A drone arm folds about this pin, which also pulls the two jaws of its fork onto the arm through a disc spring, with up to 820 N. Heights run from the lower jaw's underside: a recess 13 mm wide and 2.8 deep holds the spring (12.5 outside, 6.2 bore, 0.8 high as fitted) and must hide whatever else sits there, 6 mm bores run from there up to 23.1, and the head of an M4 x 8 screw seats at 23.1 from above. Turning that screw sets the folding friction, so the pin must be held still from below and must never meet the screw's head; a sideways knock puts 750 N across it, and 2,400 a year are needed.

The screw can set the spring only if the pin ends short of its head. I stop the pin at 22.6 mm, which leaves 0.5 mm to take up. The head is 12 mm wide and 2 high, so with the spring it fills the recess flush.

The shank is 5.96 mm, 0.04 under the bores, so it turns freely. The M4 thread is 9.5 mm deep, and the screw uses 7.5 of it.

The tapped part is the weakest section, a ring of 27.9 − 12.6 = 15.3 mm². It sees 820 / 15.3 = 54 MPa from the spring, and 25 MPa of shear from the knock over two planes. 42CrMo4 bears that easily and gives a durable thread and socket.

It is turned from bar. A 3 mm hexagon socket, 2.5 deep, is broached in the head to hold it.

The part in build123d (millimetres):

```python
"""Pivot pin. Runs in both jaws and the tongue, and is tapped at its end; z from under its head."""

from math import radians, tan
from build123d import *

ARM_W = 16
TUBE_WALL, BOND = 1.5, 0.1
ARM_T = ARM_W - 2 * (TUBE_WALL + BOND)      # thickness of the tongue, the arm's end between the jaws, which is bonded into the arm's square tube
JAW_DROP = 7
JAW_RISE = 5.5
JOINT_TOP = ARM_T + JAW_RISE
PIVOT_D, PIVOT_PLAY, PIVOT_HEAD_D, PIVOT_HEAD_H = 6, 0.04, 12, 2
PIVOT_SOCKET_AF, PIVOT_SOCKET_H, PIVOT_TAP, PIVOT_DRILL = 3, 2.5, 9.5, 12
PIVOT_SCREW_SINK = 2.2
DISC_Z = PIVOT_HEAD_H - JAW_DROP
PIVOT_SCREW_Z = JOINT_TOP - PIVOT_SCREW_SINK
PIVOT_TAKE_UP = 0.5                                 # the pin ends short of the screw's head, so that the screw sets the disc spring's squeeze
PIVOT_L = PIVOT_SCREW_Z - PIVOT_TAKE_UP - DISC_Z
UP = (Align.CENTER, Align.CENTER, Align.MIN)


def turned(half_section):
    """A solid of revolution about z from (radius, z)."""
    with BuildPart() as part:
        with BuildSketch(Plane.XZ):
            with BuildLine():
                Polyline(half_section, close=True)
            make_face()
        revolve(axis=Axis.Z)
    return part.part


def drill_point(d):
    return d / 2 / tan(radians(59))


def blind_hole(d, depth, tapped=0, core=None):
    """From z = 0 along +z; tapped so deep, and drilled on at the core's size."""
    r = (core or d) / 2
    return turned([(0, 0), (d / 2, 0), *[(d / 2, tapped), (r, tapped)] * bool(tapped), (r, depth), (0, depth + drill_point(2 * r))])


def pivot_profile():
    r, head = (PIVOT_D - PIVOT_PLAY) / 2, PIVOT_HEAD_D / 2
    return [(r - 0.3, PIVOT_L), (r, PIVOT_L - 0.5), (r, 0), (head, 0), (head, -PIVOT_HEAD_H + 0.3), (head - 0.3, -PIVOT_HEAD_H)]


with BuildPart() as part:
    add(turned([(0, PIVOT_L), *pivot_profile(), (0, -PIVOT_HEAD_H)]))
    with Locations(Location((0, 0, PIVOT_L), (180, 0, 0))):
        add(blind_hole(4, PIVOT_DRILL, PIVOT_TAP, 3.3), mode=Mode.SUBTRACT)
    with BuildSketch(Plane.XY.offset(-PIVOT_HEAD_H)):
        RegularPolygon(PIVOT_SOCKET_AF / 2, 6, major_radius=False)
    extrude(amount=PIVOT_SOCKET_H, mode=Mode.SUBTRACT)
    with Locations((0, 0, -PIVOT_HEAD_H + PIVOT_SOCKET_H)):
        Cone(PIVOT_SOCKET_AF / 2, 0, drill_point(PIVOT_SOCKET_AF), align=UP, mode=Mode.SUBTRACT)

result = part.part
```
